A removable plug sets each digit of a resistance box, and this is its conducting stem, which bridges the two brass halves of a conical socket and must stay there unaided until twisted free. With the socket's mouth as datum, the cone is 4.5 mm across, narrows 1:10 on diameter and is 12 mm deep, with 2 mm more of clear hole in the insulating panel below; the insulating head above has a 4 mm hole, 11 mm deep, starting from a flat seat 14 mm above the mouth. The head may be pushed down with 100 N or knocked sideways with 50 N at 30 mm above the mouth, the sockets will wear and be lapped over the years, and 400 stems are made a year.

The stem is turned from brass C360, with the whole taper finished in one pass so that it has no step. The half angle is 2.9°, against a friction angle of about 11° for brass, so it locks without a spring.

It enters 8 mm, to a 3.7 mm tip, and leaves 4 mm of cone below. Seating therefore always happens on the cone. The taper carries on 3 mm above the mouth, to 4.8 mm, so the plug can sink as the socket wears.

The sideways knock is worst at the mouth: 50 × 30/8.9 = 168 MPa, against a yield of about 250 MPa for drawn bar.

A knurled spigot, 4.08 × 10 mm, is pressed into the head and carries twist and pull. The shoulder below it takes the push, at 100/5 mm² = 20 MPa. Both ends are chamfered.

The model, in OpenSCAD:

```openscad
// Plug shank. The origin is where the self-locking 1:10 taper meets the socket's mouth.

$fn = 96;

socket_d = 4.5;
taper = 1 / 10;
plug_in = 8;
shank_d = 4.8;
tip_chamfer = 0.3;
taper_up = (shank_d - socket_d) / taper;
head_z = 21.5;
seat_drop = 7.5;
// knurled and pressed into the head
spigot_d = 4.08;
spigot_l = 10;
spigot_chamfer = 0.5;
shoulder_z = head_z - seat_drop;

tip_d = socket_d - taper * plug_in;
spigot_top = shoulder_z + spigot_l;

rotate_extrude()
    polygon([
        [0, -plug_in],
        [tip_d / 2 - tip_chamfer, -plug_in],
        [(tip_d + taper * tip_chamfer) / 2, -plug_in + tip_chamfer],
        [shank_d / 2, taper_up],
        [shank_d / 2, shoulder_z],
        [spigot_d / 2, shoulder_z],
        [spigot_d / 2, spigot_top - spigot_chamfer],
        [spigot_d / 2 - spigot_chamfer, spigot_top],
        [0, spigot_top]
    ]);
```
